- Closes the top of a printer's upright steel column against drips and dust. It comes off when the gear inside is serviced.
- Datum: centre of the tube's top edge; x right, y back.
- Tube: 50 × 60 mm outside, 60 front to back, corners of 4 mm outside and about 1 inside. Its wall is 3 ± 0.3, with a weld seam inside the left wall.
- A 4.2 mm hole for an M3 screw passes the rear wall at x 0, 6 mm below the edge.
- The inside is free for 100 mm down.
- It should sit flush with the tube all round.
- Load: a hand leaning with 100 N.
- Solvent may splash it. We build 200 columns a year.

Cap and plug are one piece, milled from an aluminium block and powder coated. The 2 mm plate copies the tube's 50 × 60 outline and 4 mm corners, and rests on the tube's edge, so a leaning hand loads the wall and not the screw.

A plug that filled the bore would jam on the seam or on a thick wall. This one is 42 × 52 mm and set 1 mm toward the right and rear. At nominal size it meets those two walls and leaves 2 mm at the left and front. Corners cut by 2.5 mm clear the tube's inside radii, and a 0.8 mm chamfer leads it in.

The plug is 10 mm deep, enough for the M3 thread 6 mm below the plate. That screw draws the plug against the rear wall, which fixes the cap from front to back. Sideways the 4.2 mm hole leaves the screw 0.6 mm each way, so set the cap flush by hand before tightening. A wall 0.3 mm off nominal, with 0.1 mm of powder on the plug, can still put it 0.4 mm out of flush, so that need is missed. The plug's right and rear faces must be milled 0.5 mm further in, which leaves 0.1 to 0.7 mm at each wall. A strip of shim as thick as the rear gap, stuck across the rear face with a hole for the screw, then stops the plug where the cap is flush.

The model, in FreeCAD:

```python
"""Column cap, drawn upside down: z runs down from its top face, 2 mm above the tube's edge, and x points left."""

import FreeCAD as App
import Part
from FreeCAD import Vector

UP = Vector(0, 0, 1)
REAR = Vector(0, 1, 0)
PITCH = {2: 0.4, 2.5: 0.45, 3: 0.5, 4: 0.7, 5: 0.8, 6: 1}
COLUMN_W = 50
COLUMN_D = 60
COLUMN_R = 4
COLUMN_WALL = 3
PLUG_GAP, PLUG_CHAMFER = 2, 2.5  # plugs are drawn against the right and rear walls, and clear the tube's tolerance, corners and seam at the left and front
PLUG_W, PLUG_D = COLUMN_W - 2 * COLUMN_WALL - PLUG_GAP, COLUMN_D - 2 * COLUMN_WALL - PLUG_GAP
PLUG_REAR = (PLUG_GAP + PLUG_D) / 2
CAP_T, CAP_SPIGOT, CAP_SCREW_Z = 2, 10, 6


def at(point, out=UP):
    """A place whose z axis points out of the face that it lies on."""
    return App.Placement(point, App.Rotation(UP, out))


def upright_edges(box):
    return [e for e in box.Edges if e.BoundBox.ZLength > 0.1]


def tap(solid, places, d, depth):
    """A blind thread, drilled three pitches deeper."""
    core, floor = (d - PITCH[d]) / 2, depth + 3 * PITCH[d]
    tip = 0.6 * core
    thread = Part.makeCylinder(d / 2, depth, Vector(0, 0, -depth))
    drill = Part.makeCylinder(core, floor - depth, Vector(0, 0, -floor))
    point = Part.makeCone(0, core, tip, Vector(0, 0, -floor - tip))
    form = thread.multiFuse([drill, point])
    for place in places:
        solid = solid.cut(form.transformed(place.toMatrix()))
    return solid


def plug(height, side=1):
    """The section that goes into the column's bore; side -1 for a piece that is drawn upside down."""
    corner = Vector((side * PLUG_GAP - PLUG_W) / 2, (PLUG_GAP - PLUG_D) / 2, 0)
    box = Part.makeBox(PLUG_W, PLUG_D, height, corner)
    return box.makeChamfer(PLUG_CHAMFER, upright_edges(box))


def spigoted(w, d, r, t, spigot, side=1):
    """A plate with a spigot for the column's bore."""
    plate = Part.makeBox(w, d, t, Vector(-w / 2, -d / 2, 0))
    plate = plate.makeFillet(r, upright_edges(plate))
    plate = plate.fuse(plug(t + spigot, side)).removeSplitter()
    end_edges = [e for e in plate.Edges if e.CenterOfMass.z > t + spigot - 0.01]
    return plate.makeChamfer(0.8, end_edges)


cap = spigoted(COLUMN_W, COLUMN_D, COLUMN_R, CAP_T, CAP_SPIGOT, side=-1)
cap = tap(cap, [at(Vector(0, PLUG_REAR, CAP_T + CAP_SCREW_Z), REAR)], 3, 6)

result = cap
Part.show(result)
```
